Our delivery robot carries each drive wheel on a rocker, which swings on a level M8 screw. Please design the post that holds the outer end of that screw and ties the floor plate to the deck above.

Take the top of the floor plate as zero. The deck's underside is at 155.24 mm. Both plates are 4.76 thick, and each has a 6.6 hole on the post's axis. The M8 screw crosses that axis at a height of 43.24. It is tightened to 18 N m, about 11 kN, between a 16 mm washer outside the post and a 24 mm washer on the rocker's side.

The tyre runs 14 mm behind the screw's axis, and comes 1.6 nearer as the rocker swings. The pivot carries 210 N at rest, shared with a second post; allow three times that for sills. Indoor use, 6,000 a year.

The clamped screw sets the shape: both washers need flat, parallel faces, square to the screw. Square bar has them already, so the post is 19.05 mm 6061-T6 bar, faced to 155.24 on the lathe.

Half the bar's width is 9.5, which leaves 4.5 to the tyre, and 2.9 when the rocker swings. The cross hole is 8.4, a clearance hole for M8, with 5.3 of metal on each side. Under the 16 mm washer, 11 kN on 146 mm² gives 76 MPa, well below the alloy's yield of about 275. The rocker's own load is small beside that.

Both ends are tapped M6, with 14 of thread in holes 18 deep, for screws through the plates. The flats also take a spanner while those screws are tightened.

CAD program (FreeCAD, mm):

```python
"""Outer pivot post."""

import FreeCAD as App
import Part
from FreeCAD import Vector

Y = Vector(0, 1, 0)
Z = Vector(0, 0, 1)
PLATE = 4.76
FLOOR_Z = 30
DECK_Z = 190
FLOOR_TOP = FLOOR_Z + PLATE
PIVOT_Z = 78
PIVOT_BORE = 8.4
PIVOT_POST = 19.05
POST_THREAD, POST_DRILL = 14, 18  # depths of the M6 thread and its drilled hole, in both ends
FRAME_POST_L = DECK_Z - FLOOR_TOP


def peg(at, way, d, length):
    """A round boss or hole that is d across."""
    return Part.makeCylinder(d / 2, length, Vector(*at), way)


length = FRAME_POST_L
flats = PIVOT_POST
cross = (PIVOT_BORE, PIVOT_Z - FLOOR_TOP)

post = Part.makeBox(flats, flats, length, Vector(-flats / 2, -flats / 2, 0))
for z, way in ((0, Z), (length, -Z)):
    post = post.cut(peg((0, 0, z), way, 6, POST_THREAD))
    post = post.cut(peg((0, 0, z), way, 5, POST_DRILL))
post = post.cut(peg((0, -flats / 2, cross[1]), Y, cross[0], flats))

result = post
Part.show(result)
```
